Air at up to 0.6 MPa, from either side in turn, must not pass a fixed plastic partition in a vane actuator. The seal sits in a groove 1.3 mm wide round the partition's waist, which is 2.65 mm radially by 5.4 mm along the shaft, and has to close a gap of 1.05 mm on all four sides: to the 17 mm bore, to both flat end walls, and to a polished 7.5 mm steel hub that swings 120° at up to 180 cycles a minute. The steel takes up the middle 5.5 mm of the 7.5 mm between the end walls; at each end a rubber bead 7.3 mm across turns with it, and the gap there is 1.15 mm. The bead's outer edge is rounded to 0.25 mm, and its end is squeezed by 0.1 mm against the end wall. It is fitted by hand over the partition, at most about 4.4 × 7.35 mm, and works in grease from 0 to 60 °C, 2,000 a year.

One closed frame runs round all four sides without joints at the corners. It is nitrile of 60 Shore A, which suits the grease and the temperatures. Going over the partition stretches it by about 45% (23.5 mm round against 16.1), which the rubber allows.

The bars are 1.2 mm high in a 1.05 mm gap, so they are squeezed by 0.15 mm, or 12.5%. That is kept low because one side drags on the moving hub. The section is a D, 1 mm wide. Its flat foot keeps it from rolling when the hub reverses, and its crown, rounded to 0.4 mm, touches on a narrow band. The groove leaves 0.3 mm for the rubber to spread.

Outside corners are rounded to 0.45 mm. That fills the corners at the bore, but with a straight hub side not those at the hub's ends. On the beads such a side is squeezed by only 0.05 mm. A bead's rounded edge meets the end wall 0.05 mm nearer the shaft than its side, so the corner there lies 0.45 mm and 0.3 mm from the centre of the frame's rounding, or 0.54 mm away: a straight side stops 0.09 mm short of it, and air can pass. So the frame's hub side reaches 0.15 mm further towards the shaft over the last 1 mm at each end. The corner then lies 0.3 mm and 0.3 mm from the centre, or 0.42 mm away, and is filled as at the bore; the squeeze on the beads is 0.2 mm of 1.35 mm, or 15%. A slope 0.3 mm long leads up to each end, and is squeezed by up to 0.23 mm where the steel stops. When the partition slides in along the hub, one end passes over the steel with 0.3 mm of squeeze, so the hub is greased first. The frame must go onto the partition with its raised ends toward the hub: the other way round, the corners at the beads stay open. A step of 0.15 mm is easy to miss, so the fitter looks for it under a magnifier. The two-plate mould parts where one side meets the crown, so flash stays off the sealing line.

The model, in build123d:

```python
"""Stopper seal. A frame of D section: its flat foot keeps it from rolling."""

from build123d import *

CHAMBER_D, CHAMBER_LENGTH = 17, 7.5
HUB_D = 7.5
FRAME_BAR = 1.2
FRAME_THICKNESS = 1
FRAME_SQUEEZE = 0.15
FRAME_CROWN, FRAME_CORNER = 0.4, 0.45
END_REACH, END_REACH_LENGTH, END_REACH_SLOPE = 0.15, 1, 0.3  # the hub side reaches further at both ends, to fill the corners at the beads


def frame_window():
    """Inner and outer radius, and length, of the stopper's waist inside its seal."""
    depth = FRAME_BAR - FRAME_SQUEEZE
    return HUB_D / 2 + depth, CHAMBER_D / 2 - depth, CHAMBER_LENGTH - 2 * depth


inner, outer, waist = frame_window()
side, end = (outer - inner) / 2 + FRAME_BAR, waist / 2 + FRAME_BAR
# Corners of the upper half, with the hub toward -X
half = [(side, end), (-side - END_REACH, end), (-side - END_REACH, end - END_REACH_LENGTH), (-side, end - END_REACH_LENGTH - END_REACH_SLOPE)]
with BuildPart() as frame:
    with BuildSketch() as sketch:
        Polygon(*half, *[(x, -y) for x, y in half[::-1]], align=None)
        fillet(sketch.vertices(), FRAME_CORNER)
    extrude(amount=FRAME_THICKNESS / 2, both=True)
    sides = frame.edges().group_by(Axis.Z)
    fillet(sides[0] + sides[-1], FRAME_CROWN)
    Box(outer - inner, waist, FRAME_THICKNESS, mode=Mode.SUBTRACT)

result = frame.part
```
